A speed controller board lies over a conducting carbon floor in a quadcopter. It carries 25.2 V and up to 120 A. If a hard landing pushes it down, it must not touch metal or carbon.

Datum: the centre of four M3 screws on a 30.5 mm square.
- The board is 44 mm wide and 42 mm long. A tab with the battery pads, 19 mm wide, reaches 29 mm ahead of the centre.
- Its underside is 3 mm above the barrier, with parts and solder on it.
- The barrier rests on a 6 mm round spacer at each screw.
- Steel screw tips end 1 mm below it, 6.5 mm to each side and 20 mm ahead and behind.
- Two hexagonal posts, 5.5 mm across flats, stand 35 mm ahead, 9.75 mm to each side.
- The floor has a 10 mm air hole at the centre.
- 20,000 a year.

The barrier has to cover everything live, so its outline follows the board's 44 x 42 mm. Round the battery tab, where a fault would be worst, it is 2 mm wider on each side and 1 mm longer. That puts its front edge 30 mm ahead, still clear of the posts.

Polycarbonate film insulates and takes a dent without cracking. A flame-retardant grade is needed beside joints that carry 120 A. At 0.5 mm it spans the spacers without sagging.

Four 3.2 mm holes locate it on the stack screws, so it needs no glue. A 10 mm hole keeps the floor's air hole open. One stroke of a steel-rule die cuts holes and outline.

The tab is unsupported, so a knock of a few newtons there would bend it 1 mm onto the screw tips. The film then still lies between them and the board.

CAD program (build123d, mm):

```python
"""Insulator. A film under the whole speed controller and its battery tab: a hard landing sets the board down on this, and not on steel or carbon"""

from build123d import *

M3_BORE = 3.2
STACK_PITCH = 30.5  # the 30.5 mm square of flight stacks and video transmitters
STACK_BOLT = (STACK_PITCH / 2, STACK_PITCH / 2)
FLOOR_EYE_D = 10
ROTORS = [("rear left", 1, 1, 34), ("front right", -1, -1, -16), ("front left", 1, -1, 82), ("rear right", -1, 1, 27)]
INSULATOR_T = 0.5
ESC_SIZE = (44, 42)
BOARD_R = 3
SUPPLY_TAB = (19, 8)
INSULATOR_HALF = [(SUPPLY_TAB[0] / 2 + 2, -ESC_SIZE[1] / 2 - SUPPLY_TAB[1] - 1, 1.5), (SUPPLY_TAB[0] / 2 + 2, -ESC_SIZE[1] / 2, 1.5),
                  (ESC_SIZE[0] / 2, -ESC_SIZE[1] / 2, BOARD_R), (ESC_SIZE[0] / 2, ESC_SIZE[1] / 2, BOARD_R)]


def four_corners(*places):
    return [(sx * x, sy * y) for x, y in places for _, sx, sy, _ in ROTORS]


def whole(half):
    return half + [(-x, y, r) for x, y, r in reversed(half)]


def rounded(corners):
    """A flat outline through corners (x, y, radius)."""
    if sum(a[0] * b[1] - a[1] * b[0] for a, b in zip(corners, corners[1:] + corners[:1])) < 0:
        corners = corners[::-1]
    with BuildSketch() as outline:
        Polygon(*[c[:2] for c in corners], align=None)
        for x, y, r in corners:
            if r:
                fillet(outline.vertices().sort_by_distance((x, y, 0))[0], r)
    return outline.sketch


with BuildPart() as film:
    extrude(rounded(whole(INSULATOR_HALF)), INSULATOR_T)
    Hole(FLOOR_EYE_D / 2)
    with Locations(*four_corners(STACK_BOLT)):
        Hole(M3_BORE / 2)

result = film.part
```
